In a small geared car, an upright beam holds the ends of three shafts. Two identical plates, laid face to face, tie that beam to the chassis on both sides.

1. Datum: the lower middle pin. x runs across the car, z up; every pin stands square to the plate.
2. Cross-shaped stubs, 4.7 mm over the tips with 1.87 mm arms, enter at x = ±16, z = 0, and at x = 0, z = 16. They must not turn.
3. A round 4.8 mm pin enters at the datum and reaches 7.9 mm deep. Its collar, 5.8 mm across and 1.5 mm long, lies half in the upright and half in the near plate. Its 5.3 mm lip snaps in behind the far plate.
4. The pair has 8.2 mm between the upright and a battery box.
5. The gears twist the upright by up to 0.12 N m in the plane of the plates.
6. Spare 4.9 mm pin holes on the 8 mm grid are welcome.
7. Yearly need: 100,000.

The pair shares one layer, so each plate is 3.9 mm thick and two make 7.8 mm.

The twist reaches the plates through the pins at z = 0 and 16: 0.12 / 0.016 = 7.5 N sideways on each. It leaves through the stubs 32 mm apart, as 3.75 N up and down. A base bar and a middle stem, both 7.4 mm wide, join these points. Two 3 mm struts at 45° run from the stem's top to the ends of the base, so the top pin's side force runs along them instead of bending the stem.

Cross holes of 4.66 mm grip the three stubs. The datum hole is 4.9 mm with a 0.8 mm recess in both faces, so either plate can lie outside and take the lip, while the other takes the collar. Three more pin holes fill the free grid places.

The plate is flat with all holes one way, so ABS in a two-half injection mould suits it. The gate sits on the base's lower edge at x = 4, between two holes, since the datum hole leaves only 1.25 mm of wall under the middle.

The mould parts at the middle of the thickness. Straight walls would rub on the steel over all 1.95 mm of their way out of each half, so the outline, the two windows between stem, base and struts, and the cross holes have 0.6° of draft from the middle toward each face, like the pin holes. This takes 0.02 mm off each outer wall at the faces. The cross holes keep 4.66 mm at the faces and are 0.04 mm tighter in the middle.

The model, in build123d:

```python
"""Triangle, lying flat: the origin is the datum, at half the plate's thickness; Y here is the brief's z, and Z runs along the pins."""

from functools import cache
from math import hypot, radians, tan
from build123d import *

PITCH = 8.0
WIDE, THICK = 7.4, 7.8  # a beam across its holes, and along them
HOLE = 4.9  # pin hole of the system
RECESS, RECESS_DEPTH = 6.0, 0.8  # takes a pin's collar or lip, and leaves 0.7 of wall beside it
CROSS, CROSS_ARM, CROSS_CORNER = 4.66, 1.83, 0.5  # the hole that grips a cross-shaped stub: over the tips, across an arm, and the radius of its inner corners
DRAFT = 0.6
CUT = Mode.SUBTRACT


def turned(points, axis=Axis.Z):
    """The solid that a (radius, place) outline sweeps about Z or X."""
    with BuildPart() as solid:
        with BuildSketch(Plane.XZ):
            Polygon(*(points if axis == Axis.Z else [(at, r) for r, at in points]), align=None)
        revolve(axis=axis)
    return solid.part


def prism(sketch, start, end, taper=0.0):
    """A sketch drawn from one height to another, shrinking on its way by the taper."""
    with BuildPart() as solid:
        extrude(sketch, abs(end - start), dir=(0, 0, 1))
        if taper:
            draft([face for face in solid.faces() if abs(face.normal_at().Z) < 0.5], Plane.XY, taper)
        if end < start:
            mirror(about=Plane.XY, mode=Mode.REPLACE)
    return solid.part.moved(Pos(0, 0, start))


@cache
def pin_hole(height=THICK):
    seat, out, lean = height / 2 - RECESS_DEPTH, height / 2 + 0.1, tan(radians(DRAFT))
    half = [(HOLE / 2 + seat * lean, seat), (RECESS / 2 - RECESS_DEPTH * lean, seat), (RECESS / 2, out), (0, out)]
    return turned([(HOLE / 2, 0), *half, *[(r, -z) for r, z in half[::-1]]])


@cache
def cross(across, arm):
    with BuildSketch() as section:
        Rectangle(2 * across, arm)
        Rectangle(arm, 2 * across)
        fillet(section.vertices().sort_by_distance((0, 0, 0))[:4], CROSS_CORNER)
        Circle(across / 2, mode=Mode.INTERSECT)
    return section.sketch


@cache
def drawn_cross_hole(length=PITCH):
    """A cross hole for ABS, tightest in the middle, where its two cores meet; it reaches its full size at the plate's faces."""
    with BuildPart() as hole:
        add(prism(cross(CROSS - 0.04, CROSS_ARM - 0.04), 0, length / 2, -DRAFT))
        mirror(about=Plane.XY)
    return hole.part


side, thin = 2 * PITCH, THICK / 2
with BuildPart() as triangle:
    with BuildSketch(mode=Mode.PRIVATE) as outline:
        SlotCenterToCenter(2 * side, WIDE)
        with Locations((0, PITCH)):
            SlotCenterToCenter(2 * PITCH, WIDE, rotation=90)
        for s in (-1, 1):
            with Locations((s * PITCH, PITCH)):
                Rectangle(hypot(side, side), 3, rotation=-s * 45)
    add([prism(outline.sketch, 0, s * thin / 2, DRAFT) for s in (-1, 1)])  # the mould parts in the middle
    with Locations((-PITCH, 0), (0, 0), (PITCH, 0), (0, PITCH)):
        add(pin_hole(thin), mode=CUT)
    with Locations((-side, 0), (side, 0), (0, side)):
        add(drawn_cross_hole(), mode=CUT)

result = triangle.part
```
